A vacuum pump stands on four rubber mounts on a trolley. The deck is 3 mm steel sheet, too soft to take the mounts directly. Design a support that goes under each pair of mounts; with two per trolley we need 600 a year.

Datum is the front mount's centre. The second mount is 305 mm behind it. Each mount is 30 mm across and has an M8 stud that reaches 23 mm down. It is held by a lock nut 9.2 mm high under the deck. The deck may be drilled wherever you need it.

Pump and plate weigh about 30 kg, and the trolley is rolled over door sills. At the side, the deck is flat for 18 mm from the mounts' centre line; at the back, for 57 mm behind the second mount. Dry room, no appearance demands.

A plain flat bar is enough. It is 30 mm wide, so the mounts stand on it fully, and it stays within the 18 mm to the deck's bend. It is 420 mm long and passes both mounts, so the sheet carries the load over a long strip and not on two small discs.

The studs limit the thickness. At 8 mm, bar and deck take 11 of the 23 mm, which leaves 12 for a nut 9.2 high. A 12 mm bar would leave only 8, too little for the nut.

Two 9 mm holes pass the studs. An M6 screw 12 mm from each end, 60 mm ahead of the front mount and 31 behind the rear one, holds the bar down while the pump is off.

I use 6061 flat bar, sawn and drilled. It needs no paint, and every face but the cut ends stays as delivered.

The part in build123d (millimetres):

```python
"""Pump rail. The origin is the middle of its underside, and y runs to the back: the front mount's centre lies at y = -138, the rear one's at y = 167."""

from build123d import *

PUMP = Vector(1082, 440, 245)
PUMP_RAIL_XS, PUMP_RAIL_Y, PUMP_RAIL_L, PUMP_RAIL_W, PUMP_RAIL_T, PUMP_MOUNT_YS = (PUMP.X - 116, PUMP.X + 116), 578, 420, 30, 8, (440, 745)
PUMP_RAIL_SCREWS = [(x, PUMP_RAIL_Y + side * (PUMP_RAIL_L / 2 - 12)) for x in PUMP_RAIL_XS for side in (-1, 1)]
CLEAR = {4: 4.5, 5: 5.5, 6: 6.6, 8: 9}  # ISO 273 medium
ZERO = Vector(0, 0, 0)
CUT = Mode.SUBTRACT


def rod(d, z0, z1, *places, mode=Mode.ADD):
    """A cylinder along z of each place."""
    with Locations(*(places or [ZERO])), Locations((0, 0, (z0 + z1) / 2)):
        Cylinder(d / 2, abs(z1 - z0), mode=mode)


def drill(d, z0, z1, *places):
    rod(d, z0, z1, *places, mode=CUT)


def outline(points):
    """A sketch through corners (x, y) or (x, y, radius); a negative radius is a chamfer."""
    with BuildSketch() as sketch:
        with BuildLine():
            Polyline(*[p[:2] for p in points], close=True)
        make_face()
        for p in points:
            if len(p) > 2 and p[2]:
                (fillet if p[2] > 0 else chamfer)(sketch.vertices().sort_by_distance((p[0], p[1], 0))[0], abs(p[2]))
    return sketch.sketch


def oblong(w, h, r=0, x=0, y=0):
    return [(x + a * w / 2, y + b * h / 2, r) for a, b in ((-1, -1), (1, -1), (1, 1), (-1, 1))]


def slab(points, z0, z1, on=Plane.XY, mode=Mode.ADD):
    """An outline on a plane, extruded from z0 to z1."""
    plane = on if isinstance(on, Plane) else Plane(on)
    extrude(plane.offset(z0) * outline(points), z1 - z0, dir=plane.z_dir, mode=mode)


with BuildPart() as part:
    slab(oblong(PUMP_RAIL_W, PUMP_RAIL_L), 0, PUMP_RAIL_T)
    drill(CLEAR[6], 0, PUMP_RAIL_T, *[(0, y - PUMP_RAIL_Y) for x, y in PUMP_RAIL_SCREWS[:2]])
    drill(CLEAR[8], 0, PUMP_RAIL_T, *[(0, y - PUMP_RAIL_Y) for y in PUMP_MOUNT_YS])

result = part.part
```
